- Purpose: keeps the inner rings of two bearings apart on a hollow wrist shaft.
- Shaft: 25.01 mm across, up to 200 rpm.
- From the rear bearing's front face, the second bearing's rear face lies 27.4 mm ahead.
- It may touch only the inner rings. The smaller one is 32 mm across outside; a seal begins just beyond.
- Housing bore around it: 47 mm.
- Thrust: allow 1 kN either way.
- Enclosed and greased. It must slide on by hand after the first bearing.
- Quantity: 25 a year, one in each robot.

The gap fixes the length at 27.4 mm. What matters then is that the ends are square, so that the rings are not tilted. I turn the sleeve from C45, which is cheap and hard enough against bearing steel.

The bore is 25.1 mm, about 0.09 mm over the shaft: it slides on by hand and still runs nearly true. The outside is 30 mm, 1 mm inside the ring's edge all round, so it cannot rub on the seal.

That leaves a wall of 2.45 mm. With 0.5 mm chamfers, each end keeps a flat of about 125 mm². The rings' own corners take part of that: the second bearing's can reach 1.5 mm out from its bore, which leaves about 45 mm² in contact, so 1 kN gives at most 22 MPa, still little for C45. A thicker wall would gain nothing and would come closer to the seal. Oil protects it in stock; grease does so in service.

CAD program (OpenSCAD, mm):

```openscad
// Thrust sleeve. Parts the inner rings of the two bearings in the wrist flange.
// Drawn in its place on the arm, with z forward along the shaft: the rear
// bearing's front face is at z = 583.

$fn = 96;

LEAD_IN = 0.5;

function centres(a, b) = a[0] * (a[1] + b[1]) / 2;

FOREARM = 880;
CHEEK_PINION = [2, 17, 0];
IDLER = [2, 47, 0];
CHEEK_WHEEL = [2, 80, 0];
INPUT_MITRE = [3, 28, 25, 0, 34, 34, 58];
BEARING_3205 = [25, 52, 20.6];  // double row angular contact ball bearing
BEARING_6005 = [25, 47, 12];    // sealed deep groove ball bearing
TUBE_FRONT = 570;
IDLER_X = -centres(IDLER, CHEEK_WHEEL);
APEX = IDLER_X - centres(IDLER, CHEEK_PINION);
SHAFT_NOSE_END = FOREARM + APEX - INPUT_MITRE[6];

start = TUBE_FRONT + 1 + BEARING_6005[2];
end = SHAFT_NOSE_END - BEARING_3205[2];
outer = 30;
inner = 25.1;

// A sleeve along z from start to end; its corners are chamfered.
module turned(start, end, outer, inner, c = LEAD_IN) {
    ro = outer / 2;
    ri = inner / 2;
    rotate_extrude()
        polygon([
            [ri + c, start], [ro - c, start],
            [ro, start + c], [ro, end - c],
            [ro - c, end], [ri + c, end],
            [ri, end - c], [ri, start + c]
        ]);
}

turned(start, end, outer, inner);
```
